All sizes in mm from the middle of a robot finger's knuckle axis; z runs along the first link, x toward the object gripped.
- Job: the gripping-side cover of the first link. It holds a rubber strip in place and comes off without tools.
- Link: flanks at y ±10.6, front face at x 9.0.
- Strip: a 1 thick backing on the link's face, and four ribs 2.8 high by 16.6 wide at z 20.2, 25.6, 31 and 36.4. Their tops are at x 12.3 and must stand at least 1 proud.
- Knuckle: fixed cheeks, 15.4 across, at y 8 to 10.6. With the finger bent to 90 degrees, the housing's roof comes within about 11.5 of the axis over y ±7.5, and a 0.7 tendon on the centre plane (wire C) crosses the cover's lower end. Two more at y ±3.1 (wires A and B) then pass close by that end, through x 8.8 at z 1.
- Next link: 15.4 wide, folds in from z 44 upward.
- Quantity: 100 a year.

The strip's backing ends at x 10, so a 1.2 mm wall puts the outside at x 11.2. The ribs then stand 1.1 mm proud, and the bent finger clears the roof by about 0.3 mm.

Four slots, 3.0 by 16.8 mm, let the ribs through with 0.1 mm on each side, and the bars between them hold the backing down. The lower end is cut back round the cheeks and has a central slit 2.4 mm wide, up to z 8, for the tendon. Two lips, 9.8 mm apart to let all three tendons through, curl 60 degrees round the joint and bear on the link's root. At the upper end a 16 mm wide notch from z 42.8 makes room for the next link.

Barbs at z 15.5 and 35 on both flanks snap into the link and release over 45 degree faces. I print the cover in PA12, on end, so that the flanks bend along the layers. With this many openings it would need a costly mould, which a hundred a year can't carry.

CAD program (build123d, mm):

```python
"""Proximal front cover."""

from collections import namedtuple
from functools import cache
from build123d import *

PROXIMAL = 55
GAP = 0.3  # between printed faces that move
CHEEK_R = 7.7
ROOT_Y = 7.7
CHANNEL_Y = 4.9
PROXIMAL_Y = 10.6
Skin = namedtuple("Skin", "half crease top flat")  # a cover's section: flank at y = half up to x = crease, back at x = top
PROXIMAL_SKIN = {1: Skin(12, 7.7, 11.2, 7.5), -1: Skin(12, 7.7, 11.6, 7.5)}
COVER_ROUND, CROWN_DROP, LIP_T = 1.2, 1.5, 2.2
COVER_WALL, LIP_SLIT, WIRE_SLIT = 1.2, CHANNEL_Y, 1.2  # the slits are half widths, for three wires and for one
WIRE_RAMP = (1, 3)  # z; the rib in the proximal front cover is ramped off where wires A and B pass the bent knuckle
PROXIMAL_SLOT = (3.4, 1.7)
PROXIMAL_NOTCH = 42.8
Barbs = namedtuple("Barbs", "places height")
BARB_L = 4
PROXIMAL_BARBS = Barbs((15.5, 35), 0.55)
Ribs = namedtuple("Ribs", "places half")
RIB_W = 2.8
RIB_BACK = 1
PROXIMAL_RIBS = Ribs((20.2, 25.6, 31, 36.4), 8.3)
SIDES = (1, -1)
CUT = Mode.SUBTRACT


def block(x, y, z, mode=Mode.ADD):
    """A box between two values along each axis; a single number is a half width."""
    low, high = zip(*(sorted(v) if isinstance(v, tuple) else (-v, v) for v in (x, y, z)))
    with Locations(low):
        Box(*(b - a for a, b in zip(low, high)), align=Align.MIN, mode=mode)


def outline(points, plane=Plane.XZ, discs=(), rounds=None):
    """A polygon, with discs (x, y, radius) added and corners {index: radius} rounded."""
    with BuildSketch(plane) as sketch:
        if points:
            Polygon(*points, align=None)
        for k, radius in (rounds or {}).items():
            fillet(sketch.vertices().sort_by_distance((*points[k], 0))[0], radius)
        for x, y, radius in discs:
            with Locations((x, y)):
                Circle(radius)
    return sketch.sketch


def mirrored(points):
    """The whole of a symmetric polygon from its right half."""
    return [*points, *((-x, y) for x, y in reversed(points))]


def across(sketch, y0, y1, mode=Mode.ADD):
    """Extrudes a side view between y0 and y1 on both flanks; y0 = 0 goes right through."""
    for a, b in ((-y1, y1),) if y0 == 0 else ((y0, y1), (-y1, -y0)):
        extrude(Pos(0, a, 0) * sketch, b - a, dir=(0, 1, 0), mode=mode)


def disc(x, z, radius):
    return outline([], discs=[(x, z, radius)])


def inside(skin, wall=COVER_WALL):
    return Skin(skin.half - wall - 0.1, skin.crease - 0.45 * wall, skin.top - wall, skin.flat - 0.45 * wall)


def skin_section(side, skin, z, radius=0.0, edge=0.0):
    half = [(edge, skin.half), (skin.crease, skin.half), (skin.top, skin.flat)]
    points = [(side * x, y) for x, y in [*half, *((x, -y) for x, y in reversed(half))]]
    return outline(points, Plane.XY.offset(z), rounds={k: radius for k in (1, 2, 3, 4) if radius})


def barbs(side, size, flank, edge, mode=Mode.ADD):
    """The covers' barbs, or cut, their pockets in a link whose flank lies at y = flank. They go on over 30 degrees or less, and pull off over 45."""
    play, tip = 0.1 * (mode == CUT), flank + 0.1 - size.height
    wedge = [(edge + 0.1 - 2 * play, flank + 0.1), (edge + 1.05 - 2 * play, tip - play), (edge + 1.3, tip - play), (edge + 1.3 + size.height + play, flank + 0.1)]
    for s in SIDES:
        for z in size.places:
            section = outline([(side * (x + play / 2), s * y) for x, y in wedge], Plane.XY.offset(z - BARB_L / 2 - 2 * play))
            extrude(section, BARB_L + 4 * play, dir=(0, 0, 1), mode=mode)


def cover_blank(side, skin, length, start, slot, next_root):
    """A finger cover: a chamfered channel that closes in a crown over the next joint, and leaves a stripe of the link bare."""
    end = length - CROWN_DROP
    with BuildPart() as cover:
        extrude(skin_section(side, skin, start, COVER_ROUND), end - start)
        revolve(skin_section(side, skin, end, COVER_ROUND), Axis((0, 0, end), (0, -side, 0)), 90)
        extrude(skin_section(side, inside(skin), start), end - start, mode=CUT)
        across(disc(0, end, skin.crease - 0.6), 0, inside(skin).half, CUT)
        block(15, next_root + GAP, (end, end + 15), CUT)
        stripe = mirrored([(slot[0], start), (slot[0], length), (slot[1], length), (slot[1], length + 15)])
        across(outline(stripe, discs=[(0, length, slot[0] + 0.2)]), 0, skin.half, CUT)
    return cover.part


def skirt(side, skin, z, radius, angle, width, rib, slit=LIP_SLIT):
    """Two lips that carry a cover's back round its own joint, on either side of the wires; a rib runs out from each inside the cover."""
    inner, wall = skin.top - LIP_T, skin.top - COVER_WALL
    for s in SIDES:
        section = [(side * x, s * y) for x, y in ((inner, LIP_SLIT), (skin.top, LIP_SLIT), (skin.top, width), (inner, width))]
        revolve(outline(section, Plane.XY.offset(z)), Axis((side * (skin.top - radius), 0, z), (0, side, 0)), angle)
    taper = [(inner, z), (wall + 0.3, z), (wall + 0.3, z + rib), (wall, z + rib), (inner, z + rib - 8)]
    across(outline([(side * x, height) for x, height in taper]), slit, width)


def rib_slots(skin, ribs):
    for z in ribs.places:
        block((skin.top - COVER_WALL - RIB_BACK, 15), ribs.half + 0.1, (z - RIB_W / 2 - 0.1, z + RIB_W / 2 + 0.1), CUT)


@cache
def make_proximal_front_cover():
    """Four ribs come through it; it is notched for the fork at one end and for the bent middle link at the other."""
    skin = PROXIMAL_SKIN[1]
    with BuildPart() as cover:
        add(cover_blank(1, skin, PROXIMAL, 1, PROXIMAL_SLOT, ROOT_Y))
        across(outline(mirrored([(15, 0), (15, 9)])), ROOT_Y, PROXIMAL_Y + GAP, CUT)
        across(outline(mirrored([(15, 0), (15, 3)]), discs=[(0, 0, CHEEK_R - 0.2)]), PROXIMAL_Y, skin.half, CUT)
        block(15, WIRE_SLIT, (0, 8), CUT)  # wire C passes here when the knuckle is bent
        block(15, ROOT_Y + GAP, (PROXIMAL_NOTCH, PROXIMAL), CUT)
        skirt(1, skin, 1, 8.5, 60, skin.flat - 0.3, 14, WIRE_SLIT)  # the lips' ends bear on the link's root
        across(outline([(skin.top - COVER_WALL, WIRE_RAMP[0]), *((skin.top - LIP_T, z) for z in WIRE_RAMP)]), 0, LIP_SLIT, CUT)
        rib_slots(skin, PROXIMAL_RIBS)
        barbs(1, PROXIMAL_BARBS, PROXIMAL_Y, PROXIMAL_SLOT[0])
    return cover.part


result = make_proximal_front_cover()
```
